A prosthetic knee is braked by a hydraulic cylinder, and this part carries the force from its piston to the knee's lever. Heights are from the cylinder's lower pivot, with the knee straight. The piston's underside is at 91 mm and its top at 102 mm; it has an M6 thread. The lever's pin is at 179 mm, in a fork 12.2 mm wide, and turns in a bush 10 mm outside and 12 mm long. Between them the part slides 27.9 mm down through a guide whose top is at 133.5 mm, with a bush and a seal for 8 mm. It pushes with up to 9.5 kN and pulls with 1.2 kN, in rain and dust. The maker needs 4,000 a year.

Any offset between eye and shank would bend the rod at every step, so the eye lies on the rod's axis and is one piece with it. The part is milled from flat 42CrMo4 bar, the shank turned, then tempered, ground and hard-chromed for the seal and against rust.

The 8 mm shank carries 189 MPa. Even counted as bare rod over the full 179 mm between pivots, it would buckle only at about 12.8 kN.

The eye is 16 mm across and 12 mm thick, leaving 3 mm round the bush. A 5 mm radius blends it into the shank. With the rod fully in, that blend stops 1.6 mm above the guide.

Below, a shoulder 7.6 mm across pushes on the piston and the M6 thread only pulls. The relief groove above the thread, 4.6 mm across, sees 1.2 kN / 16.6 mm² = 72 MPa.

The model, in build123d:

```python
"""Piston rod. In one piece with its eye, which lies on its axis so that the load does not bend it."""

import math
from build123d import *

def sin(degrees):
    return math.sin(math.radians(degrees))


def cos(degrees):
    return math.cos(math.radians(degrees))


def tan(degrees):
    return math.tan(math.radians(degrees))


def hole(at, along, d, depth, **more):
    """A hole drilled from at, depth to the drill's tip; more: tap, pitch, tap_depth, ream, countersink."""
    return dict(at=tuple(at), along=tuple(along), d=d, depth=depth, **more)


SIDES = (-1, 1)
ACROSS = (0, 1, 0)
M6 = (6, 1)
DRILL_POINT = 118
LEAD_IN = 0.4
LEVER, LEVER_RISE = 25, 5
PIN = (-LEVER * cos(LEVER_RISE), LEVER * sin(LEVER_RISE))
PIVOT = (-7, -176)
PIN_HEIGHT = math.dist(PIN, PIVOT)
ROD_D, ROD_BLEND = 8, 5
PISTON_Z = 91
PISTON_H = 11
EYE_BUSH_D = 10
EYE_R, EYE_W, EYE_L, EYE_SHANK = 8, 12, 13, 11


def groove(r, root, z, width):
    """A groove in an outline that runs upward."""
    return [(r, z - width / 2), (root, z - width / 2), (root, z + width / 2), (r, z + width / 2)]


ROD_SHOULDER, EYE_FOOT = PISTON_Z + PISTON_H, PIN_HEIGHT - EYE_L
ROD = [(2.3, PISTON_Z), (M6[0] / 2, PISTON_Z + 0.7), *groove(M6[0] / 2, 2.3, ROD_SHOULDER - 0.75, 1.5)[:3], (3.8, ROD_SHOULDER), (ROD_D / 2, ROD_SHOULDER + 1),
       (ROD_D / 2, EYE_FOOT - math.sqrt(2 * ROD_BLEND - 1)), (ROD_D / 2 + 1, EYE_FOOT, ROD_BLEND)]


def turned(*points):
    """The half section of a round piece, in the XZ plane."""
    with BuildSketch(Plane.XZ) as sketch:
        with BuildLine():
            for a, b in zip(points, points[1:] + points[:1]):
                if len(b) == 3:
                    RadiusArc(a[:2], b[:2], b[2])
                else:
                    Line(a[:2], b)
        make_face()
    return sketch.sketch


def belt(circles, plane=Plane.XY):
    """The outline of a belt round circles (x, y, radius), listed anticlockwise."""
    pairs = list(zip(circles, circles[1:] + circles[:1]))
    ways = [math.degrees(math.atan2(b[1] - a[1], b[0] - a[0]) - math.acos((a[2] - b[2]) / math.dist(a[:2], b[:2]))) for a, b in pairs]
    with BuildSketch(plane) as sketch:
        with BuildLine():
            for (a, b), way, onward in zip(pairs, ways, ways[1:] + ways[:1]):
                Line(*[(x + r * cos(way), y + r * sin(way)) for x, y, r in (a, b)])
                CenterArc(b[:2], b[2], way, (onward - way) % 360)
        make_face()
    return sketch.sketch


def countersink(at, along, d):
    add(Solid.make_cone(d / 2, 0, d / 2, Plane(at, z_dir=along)), mode=Mode.SUBTRACT)


def drill(holes):
    for h in holes:
        point = h["d"] / 2 / tan(DRILL_POINT / 2)
        r, shoulder = h.get("ream", h["d"]) / 2, h["depth"] - point
        mouth = [(h["tap"] / 2, 0), (h["tap"] / 2, h["tap_depth"]), (r, h["tap_depth"])] if "tap" in h else [(r, 0)]
        cut = Solid.revolve(turned((0, 0), *mouth, (r, shoulder), (0, h["depth"])).face(), 360, Axis.Z)
        add(Plane(h["at"], z_dir=h["along"]) * cut, mode=Mode.SUBTRACT)
        if "countersink" in h:
            countersink(h["at"], h["along"], h["countersink"])


EYE = Plane.XZ.shift_origin((0, 0, PIN_HEIGHT))
EYE_HOLE = hole(EYE.offset(EYE_W / 2).origin, ACROSS, EYE_BUSH_D - 0.2, EYE_W + 4, ream=EYE_BUSH_D, countersink=EYE_BUSH_D + 2 * LEAD_IN)


def eye_side():
    """The eye's outline, run on a little past its foot."""
    return belt([(0, 0, EYE_R), *[(s * (EYE_SHANK / 2 - 1), -EYE_L - 1, 1) for s in SIDES]], EYE)


with BuildPart() as rod:
    extrude(eye_side(), EYE_W / 2, both=True)
    split(bisect_by=Plane.XY.offset(EYE_FOOT))
    revolve(turned((0, PISTON_Z), *ROD, (0, EYE_FOOT)), Axis.Z)
    drill([EYE_HOLE])

result = rod.part
```
